Inside a pneumatic gripper, an air cylinder pushes the moving jaw shut. Something has to stand behind the cylinder and take its thrust into the gripper's frame; that is your part.

Take the cylinder's axis and rear face as datum. The rear face has four M8 threads, 16 deep, on a 46.5 mm square. The frame's two side plates stand 55 mm to either side of the axis. Each has two 5.5 mm holes, 6 mm behind the rear face, at 18 mm below the axis and 22 above it. The frame's base plate is 41 below the axis and its top plate 47 above. Behind the cylinder there are 20 mm of room.

The cylinder has a 50 mm bore and runs at 6 bar. The gripper hangs at the end of a robot arm, so weight counts. Each robot has two, which makes 120 a year.

The thrust is 0.6 x 1,963 = 1,178 N, in the middle of a 110 mm span between the side plates. A plain plate carries that, so I saw it from 12 mm flat bar in aluminium 6061-T6.

It is 88 x 110 mm and fills the gap between base, top and sides, which squares the frame up as it is screwed together. As a beam resting on the side plates it sees 32 N m at most. Across the two 9 mm holes, 70 mm of width remains, which gives 19 MPa.

Twelve millimetres also put the side plates' holes, 6 mm behind the cylinder, exactly in the middle of the plate's edge. The M5 threads there are 10 deep and have 3.5 mm of metal on each side. Four clearance holes take the cylinder's M8 screws from behind. It is tumbled and anodised.

The model, in OpenSCAD:

```openscad
/*
Gripper back.

x runs up from the underside of the frame's base plate, and the cylinder's axis lies at x = 53, y = 0.
z runs backward from the cylinder's rear face.
*/

$fn = 96;
eps = 0.01;

DRILL_POINT = 140;

PLATE = 12;
FRAME_HALF = 55;
FRAME_HIGH = 100;
SIDE_HOLES = [35, 75];
CYLINDER_AT = 53;
CYLINDER_HOLES = [-23.25, 23.25];
CYLINDER_CLEAR = 9;  // M8

THREAD = 5;
THREAD_PITCH = 0.8;
THREAD_DEPTH = 10;

// Threaded hole down from z = 0, with the drill that goes ahead of the tap.
module tapped_hole(d, pitch, depth) {
    r = d / 2;
    drill = (d - pitch) / 2;
    deep = depth + 2 * pitch;
    rotate_extrude()
        polygon([
            [0, eps],
            [r, eps],
            [r, -depth],
            [drill, -depth],
            [drill, -deep],
            [0, -deep - drill / tan(DRILL_POINT / 2)]
        ]);
}

// Threads in the two side edges of a frame plate.
module edge_threads(stations) {
    for (s = [1, -1], x = stations)
        translate([x, s * FRAME_HALF, PLATE / 2])
            rotate([-90 * s, 0, 0])
                tapped_hole(THREAD, THREAD_PITCH, THREAD_DEPTH);
}

difference() {
    translate([PLATE, -FRAME_HALF, 0])
        cube([FRAME_HIGH - PLATE, 2 * FRAME_HALF, PLATE]);

    for (x = CYLINDER_HOLES, y = CYLINDER_HOLES)
        translate([CYLINDER_AT + x, y, -eps])
            cylinder(d = CYLINDER_CLEAR, h = PLATE + 2 * eps);

    edge_threads(SIDE_HOLES);
}
```
